The rear shell of a robot arm's head holds its electronics. Datum: tool axis, z toward the tool, y toward the crown.

- Front shell: 39.6 mm barrel, 38.5 mm neck toward −y, floor at y = −30.8. Its edge lies at z = 0 on the neck and z = 12 round the crown, with a lip 1.5 mm high, 1.25 mm inside the skin; inside radius 17.3 mm. One lug: (0, −27.4), 1.7 mm hole, ending at z = −15.2.
- LED controller, 24 × 24 × 14 mm, corner radius 3: face at z = −32.5. It is pushed from the back onto the contact board's nine pins, which hold it. Ports toward the crown: 9 × 3.2 mm at z = −26.1 (USB-C, plug body up to 12.35 × 6.5 mm), 10 × 4.6 mm at z = −21.6.
- Contact board, 33.6 mm round, resting at z = −16: screw holes at (±14.3, −1.5), 5 mm edge notches 28° either side of the crown.
- Gripper plug, 9.6 × 4.2 mm, entering from the crown at z = −11.7.

Plugging and hand pulls are the only loads. 4,000 a year.

The cover is a cup with half a neck, moulded in ABS 2.4 mm thick. It ends at z = −32, so the controller's face stands 0.5 mm proud in a 24.5 mm square window with 0.25 mm play all round.

Two 4 mm bosses, tied to the wall by short ribs, carry the contact board at z = −16 and take the push of the plugs.

The crown has two windows. One, 11 × 6 mm, passes the gripper's plug. The other, 13 × 10.8 mm, opens both controller ports together. They face across the mould's opening, so a slide forms them. Behind the controller's window the two crown ribs alone would leave only 12.0 mm between them, too little for a USB-C plug's body of 12.35 mm. So the cut starts inside the ribs' ends, at y = 13, and trims them to the window's full 13 mm.

The single lug is at the neck, so a pull at the crown would tip the cover. Two ribs pass the board's notches and end in tongues behind the front shell's lip. They reach 1.5 mm past the edge. The rebate lies at z = 10.35 round the crown, but its curve dips up to 0.13 mm lower across the ribs. A tongue that started at 10.35 would hang on about 0.2 mm² of its 2.5 mm² section and snap off. So they start 0.3 mm lower, at z = 10.05, and merge with the ribs.

A rebate over the lip aligns the skins with a 0.15 mm seam. The barrel narrows toward the back for draft.

The part in build123d (millimetres):

```python
"""Head cover."""

import functools
import math
from collections import namedtuple
from build123d import *

WRIST_L = 73.18
WALL = 2.4
DRAFT_ANGLE, SKIN_DRAFT_ANGLE = 0.7, 1.2  # walls taper to leave the mould
DRAFT, SKIN_DRAFT = math.tan(math.radians(DRAFT_ANGLE)), math.tan(math.radians(SKIN_DRAFT_ANGLE))
JOINT_GAP, SEAM_GAP = 0.4, 0.15
LIP_H, LIP_AT, LIP_PLAY = 1.5, 1.25, 0.15  # the body's lip under the cover: height, depth under the skin, play
CROOK, RUN_OUT = 3, 8  # radius inside an elbow; a skin is lofted this far past its ends, then cut square
SEAM_SWING = (-7, 5, 3, 15)  # along the link: the seam's S from the tube's middle to the barrel
RIBS_AT, RIB_T, RIB_H = (0.41, 0.62), 1.2, 10  # as shares of a link's length
Elbow = namedtuple("Elbow", "barrel depth width mouth lead run full swing", defaults=[SEAM_SWING])
WRIST_TOP = Elbow(39.9, 38.5, 39.9, 34, 15, 13, 0.74)
HEAD_TOP = Elbow(39.6, 38.5, 38.5, 32, 12, 0, 0)
HEAD_BACK, HEAD_EDGE, WRIST_FOOT = 32, 0.8, 35
STACK = 19
PAIR = 10
Size = namedtuple("Size", "spline centre pilot horn horn_pcd horn_screw journal seat cup_low cup_top floor link_pcd stack stop_h stop_t")
LARGE = Size(5.9, 3, 9, 20, 14, 2.5, 30, 37, 31.8, 34.4, 6.8, 25.4, STACK, 6, 1.3)  # bearing 6706
SMALL = Size(4.9, 2.5, 7, 15, 10.5, 2, 25, 32, 26.4, 29.2, 5.6, 20.4, STACK, 3, 1.3)  # bearing 6705
PAIRED = LARGE._replace(stack=STACK + PAIR, stop_h=3, stop_t=2.6)
SIZES = (PAIRED, LARGE, LARGE, SMALL, SMALL, SMALL)  # the arm's six joints, from base to tool
CLEAR, PILOT, SINK, BOSS = 2.3, 1.6, 4.4, 4.8
SINK_WALL, SINK_FLOOR, SPIGOT = 1.2, 1.5, 1.2
COVER_SCREW_IN, COVER_BOSS_TOP, COVER_BOSS_LOW = 6.1, 8, 11  # in from the barrel's skin; z of the bosses' ends
NECK_SCREW_UP = 3.4
LUG_Z = -15.2
CROWN_TURNS, CROWN_RIB_R, CROWN_RIB_T, CROWN_TONGUE, CROWN_DRAFT = (62, 118), 15, 1.1, 1.5, 0.01
HEADER_BAR = 2.5
BOARD_T = 1.6
Plug = namedtuple("Plug", "pins pitch width depth hole")
BUS = Plug(3, 2.5, 8.6, 3.8, 0.95)
LED_BOX = 24
LED_H = 14
LED_R = 3
LED_PROUD = 0.5
CONTACT_Z = -HEAD_BACK - LED_PROUD + LED_H + HEADER_BAR  # the contact board
CONTACT_SCREWS = [(-14.3, -1.5), (14.3, -1.5)]
TOOL_SOCKET_H = BUS.depth + 1.6
HEAD_WINDOWS = [(CONTACT_Z + BOARD_T + TOOL_SOCKET_H / 2, (11, 6)), (-HEAD_BACK + 8, (13, 10.8))]  # (z, size)
HEAD_WINDOW_Y = 13  # the windows' cuts start inside the crown ribs' ends, and trim them for a USB-C plug
Link = namedtuple("Link", "top low length joint inlet outlet x_dir z_dir")
WRIST = Link(WRIST_TOP, None, WRIST_FOOT, 4, *SIZES[3:5], (-1, 0, 0), (0, 1, 0))
HEAD = Link(HEAD_TOP, None, WRIST_L - WRIST_TOP.mouth - JOINT_GAP, 5, *SIZES[4:6], (0, 1, 0), (1, 0, 0))
CENTRE, FAR, CUT = [(0, 0)], 200, Mode.SUBTRACT
UP = (Align.CENTER, Align.CENTER, Align.MIN)


def rounds(places, d, start, end, mode=Mode.ADD, draft=0):
    """Bosses or holes along z, d across at start; with draft they widen toward end."""
    length = abs(end - start)
    with Locations(*[Location((x, y, start), (0 if end > start else 180, 0, 0)) for x, y in places]):
        if draft:
            Cone(d / 2, d / 2 + draft * length, length, align=UP, mode=mode)
        else:
            Cylinder(d / 2, length, align=UP, mode=mode)


def blocks(places, size, start, end, mode=Mode.ADD, draft=0):
    """Ribs or pockets along z, of that size at start; with draft they widen toward end."""
    if not draft:
        with Locations(*[(x, y, (start + end) / 2) for x, y in places]):
            Box(*size, abs(end - start), mode=mode)
        return
    for x, y in places:
        ends = []
        for z, more in ((start, 0), (end, 2 * draft * abs(end - start))):
            with BuildSketch(Plane((x, y, z))) as outline:
                Rectangle(size[0] + more, size[1] + more)
            ends.append(outline.sketch.face())
        loft(ends, ruled=True, mode=mode)


def turned(profile, mode=Mode.ADD, start=0, arc=360):
    """A profile of (radius, z), revolved about z."""
    with BuildSketch(Plane.XZ.rotated((0, 0, start))) as section:
        with BuildLine():
            Polyline(*profile, close=True)
        make_face()
    revolve(section.sketch, Axis.Z, arc, mode=mode)


def prism(plane, outline, half, mode=Mode.ADD):
    """An outline on a plane, extruded to both sides."""
    with BuildSketch(plane) as section:
        with BuildLine():
            Polyline(*outline, close=True)
        make_face()
    extrude(section.sketch, amount=half, both=True, mode=mode)


def bezier(start, tip, end, full, t):
    a, b = start + (tip - start) * full, end + (tip - end) * full
    return start * (1 - t) ** 3 + a * 3 * t * (1 - t) ** 2 + b * 3 * t * t * (1 - t) + end * t ** 3


def ease(t):
    return t * t * (3 - 2 * t)


def elbow_rows(elbow, wall):
    """Rows from the mouth round the bend: (point inside the bend, point outside it, half width, where it is widest)."""
    radius = lambda z: elbow.barrel / 2 - wall - SKIN_DRAFT * z
    h, crook, mouth, rows = elbow.depth / 2 - wall, CROOK + wall, elbow.mouth + RUN_OUT, []
    for t in (k / 7 for k in range(7, 0, -1)):
        near, far = h + crook + (mouth - h - crook) * t ** 1.3, elbow.lead + (mouth - elbow.lead) * t
        rows.append((Vector(0, -radius(near), near), Vector(0, radius(far), far), radius((near + far) / 2), 0.5))
    for t in (k / 12 for k in range(13)):
        inner = bezier(Vector(0, -radius(h + crook), h + crook), Vector(0, -radius(h), h), Vector(0, -radius(h) - crook, h), 0.6, t)
        outer = bezier(Vector(0, radius(elbow.lead), elbow.lead), Vector(0, radius(-h / 2), -h), Vector(0, -elbow.run, -h), elbow.full, t)
        widest = (abs(1 - outer.Y / inner.Y) ** 14 + abs(1 - outer.Z / inner.Z) ** 14) ** (-1 / 14)  # it follows the two axes
        rows.append((inner, outer, radius((inner + (outer - inner) * widest).Z) + (elbow.width - elbow.barrel) / 2 * ease(t), widest))
    return rows


def tube_rows(a, b, steps, pace):
    spots = [k / steps for k in range(1, steps)]
    return [(a[0] + (b[0] - a[0]) * pace(t), a[1] + (b[1] - a[1]) * t, a[2] + (b[2] - a[2]) * ease(t), 0.5) for t in spots]


def half_section(inner, outer, half, widest):
    middle, turns = inner + (outer - inner) * widest, [math.pi * k / 12 for k in range(13)]
    points = [middle + ((inner if t < math.pi / 2 else outer) - middle) * abs(math.cos(t)) + Vector(half * math.sin(t), 0, 0) for t in turns]
    across = Vector(half * turns[1], 0, 0)
    return Wire([Edge.make_spline(points, [across, -across], parameters=list(range(13)), scale=False)])


def head_skin(wall, cover):
    """Two tubes in a T; the barrel narrows away from the seam."""
    top, r = HEAD.top, HEAD.top.barrel / 2 - wall
    with BuildPart() as tee:
        if cover:
            rounds(CENTRE, 2 * (r + DRAFT * (top.mouth - top.lead)), top.mouth, wall - HEAD_BACK, draft=-DRAFT)
        else:
            rounds(CENTRE, 2 * (r + DRAFT * HEAD_BACK), -HEAD_BACK, top.mouth + bool(wall), draft=-DRAFT)
        with Locations(Rot(90, 0, 0)):
            Cylinder(top.depth / 2 - wall, HEAD.length + bool(wall), align=UP)
        crook = [e for e in tee.edges(Select.NEW) if e.geom_type == GeomType.BSPLINE]
        if not wall:
            fillet(crook, CROOK)
            fillet(tee.edges().group_by(Axis.Z)[0], HEAD_EDGE)
    return tee.part


@functools.cache
def skin(link, wall=0, cover=False):
    """The link's outer body; with a wall, the room inside it, which runs out through its open ends."""
    if link is HEAD:
        return head_skin(wall, cover)
    rows = elbow_rows(link.top, wall)
    if link.low:
        flip = lambda p: Vector(0, -link.length - p.Y, p.Z)
        low = [(flip(inner), flip(outer), *rest) for inner, outer, *rest in reversed(elbow_rows(link.low, wall))]
        rows += tube_rows(rows[-1], low[0], 10, lambda t: 0.15 * t + 0.85 * ease(t)) + low
    else:
        r, y = link.top.depth / 2 - wall, -link.length - RUN_OUT
        foot = (Vector(0, y, r), Vector(0, y, -r), r, 0.5)
        rows += tube_rows(rows[-1], foot, round((link.length - link.top.run) / 5) + 3, lambda t: t ** 1.5) + [foot]
    sections = [half_section(*row) for row in rows]
    right = Shell.make_loft(sections).face()
    ends = [Face(Wire([*s.edges(), *s.mirror(Plane.YZ).edges()])) for s in (sections[0], sections[-1])]
    past = bool(wall)
    with BuildPart() as tube:
        add(Solid(Shell([right, right.mirror(Plane.YZ), *ends])).fix())
        blocks(CENTRE, (FAR, link.top.barrel), link.top.mouth + past, FAR, CUT)
        if link.low:
            blocks([(0, -link.length)], (FAR, link.low.barrel), link.low.mouth + past, FAR, CUT)
        else:
            blocks([(0, -link.length - past - RUN_OUT)], (FAR, 2 * RUN_OUT), -FAR, FAR, CUT)
    return tube.part


def floor_y(link, z):
    """The top of the floor in a link's foot, which falls toward the cover for draft."""
    return -link.length + link.inlet.floor + WALL + DRAFT * z


def body_side(link, shift=0, band=True):
    """All that lies on the body's side of the seam, with the seam moved toward the cover by shift."""
    swing = lambda elbow: list(zip(elbow.swing, (-shift, -shift, elbow.lead - shift, elbow.lead - shift)))
    top = swing(link.top)
    with BuildPart() as side:
        with BuildSketch(Plane.YZ):
            with BuildLine():
                Bezier(*top)
                back = [top[3], (FAR, top[3][1]), (FAR, FAR), (-FAR, FAR)]
                if link.low:
                    low = [(-link.length - y, z) for y, z in swing(link.low)]
                    Bezier(*low)
                    Line(low[0], top[0])
                    Polyline(*back, (-FAR, low[3][1]), low[3])
                elif band:  # the body keeps a whole ring at its foot
                    foot = [(floor_y(link, z) + min(shift, SEAM_GAP), z) for z in (-FAR, -shift)]
                    FilletPolyline(*foot, top[0], radius=WALL)
                    Polyline(*back, (-FAR, -FAR), foot[0])
                else:
                    Polyline(*back, (-FAR, -shift), top[0])
            make_face()
        extrude(amount=FAR, both=True)
    return side.part


def cover_bosses(link):
    """(place, z of the boss's end, the elbow) for each screw that goes in along a joint's axis."""
    if link in (WRIST, HEAD):
        return []
    top = [((0, link.top.barrel / 2 - COVER_SCREW_IN), COVER_BOSS_TOP, link.top)]
    return top + ([((0, -link.length - link.low.barrel / 2 + COVER_SCREW_IN), COVER_BOSS_LOW, link.low)] if link.low else [])


def cross_ribs(link, side):
    """Takes two ribs across a long link's tube out of its room; side: 1 in the body, -1 in the cover."""
    if link.low:
        for y in (-link.length * share for share in RIBS_AT):
            tip, root = side * (link.top.depth / 2 - RIB_H), side * link.top.depth
            half = RIB_T / 2 + DRAFT * abs(root - tip)
            prism(Plane.YZ, [(y - RIB_T / 2, tip), (y + RIB_T / 2, tip), (y + half, root), (y - half, root)], link.top.width, CUT)


def neck_screw_y(link):
    return floor_y(link, 0) + NECK_SCREW_UP


def crown_ribs(link):
    """They run from the cover's back to past its rim."""
    wall = link.top.barrel / 2
    with BuildPart() as rib:
        blocks([((CROWN_RIB_R + wall) / 2, 0)], (wall - CROWN_RIB_R, CROWN_RIB_T), link.top.lead + CROWN_TONGUE, -link.top.mouth, draft=CROWN_DRAFT)
    return [Rot(0, 0, turn) * rib.part for turn in CROWN_TURNS]


def crown_tongues(link):
    """The ribs' ends, which lie inside the body's wall and have a lead-in."""
    root, tip = link.top.lead - LIP_H - SEAM_GAP - 0.3, link.top.lead + CROWN_TONGUE  # the rebate's curve dips 0.13 across the ribs
    r = link.top.barrel / 2 - WALL - (DRAFT if link is HEAD else SKIN_DRAFT) * root - LIP_PLAY
    with BuildPart() as tongues:
        add(crown_ribs(link))
        turned([(0, root), (r, root), (r - 0.05, tip - 1), (r - 0.6, tip), (0, tip)], Mode.INTERSECT)
    return tongues.part


def link_cover(link):
    """The outer half shell, rebated over the body's lip, with a deep sunk hole for each screw."""
    sunk = SINK + 2 * SINK_WALL
    with BuildPart() as room:
        add(skin(link, WALL, True))
        for place, end, elbow in cover_bosses(link):  # a collar centres the cover on the body's boss
            rounds([place], sunk + 0.4, end + SPIGOT, -FAR / 4, CUT, DRAFT)
            rounds([place], BOSS + 0.3, end, end + SPIGOT, draft=0.1)
        if not cover_bosses(link):
            rounds([(0, neck_screw_y(link))], sunk + 1, LUG_Z, -link.top.depth, CUT, DRAFT)
            add(crown_ribs(link), mode=CUT)
        cross_ribs(link, -1)
    with BuildPart() as cover:
        add(skin(link, 0, True))
        add(room.part, mode=CUT)
        add(body_side(link, SEAM_GAP), mode=CUT)
        add(skin(link, LIP_AT - LIP_PLAY, True) & body_side(link, LIP_H + SEAM_GAP, band=False), mode=CUT)
        if not cover_bosses(link):
            add(crown_tongues(link))
        seats = [(place, end) for place, end, _ in cover_bosses(link)] or [((0, neck_screw_y(link)), LUG_Z)]
        for place, end in seats:
            rounds([place], CLEAR, end + 0.1, end - 2 * SINK_FLOOR, CUT)
            rounds([place], SINK, end - SINK_FLOOR, -link.top.depth, CUT, DRAFT)
    return cover.part


def head_windows():
    """They open toward +y, the head's crown."""
    with BuildPart() as windows:
        for z, size in HEAD_WINDOWS:
            blocks([(0, -z)], size, HEAD_WINDOW_Y, HEAD.top.barrel / 2 + 3, draft=DRAFT)
    return Rot(-90, 0, 0) * windows.part


inside = WALL - HEAD_BACK
with BuildPart() as cover:
    add(link_cover(HEAD))
    rounds(CONTACT_SCREWS, BOSS - 0.8, CONTACT_Z, inside - 0.5, draft=DRAFT)  # the contact board's bosses
    blocks([(math.copysign(16.7, x), y) for x, y in CONTACT_SCREWS], (2.6, 2.2), CONTACT_Z - 0.5, inside - 0.5, draft=DRAFT)
    rounds(CONTACT_SCREWS, PILOT + 0.1, CONTACT_Z, CONTACT_Z - 8, CUT, -DRAFT)
    with BuildSketch(Plane.XY.offset(-HEAD_BACK)):  # window for the 24 x 24 controller
        RectangleRounded(LED_BOX + 0.5, LED_BOX + 0.5, LED_R + 0.25)
    extrude(amount=WALL, mode=CUT)
    add(head_windows(), mode=CUT)

result = cover.part
```
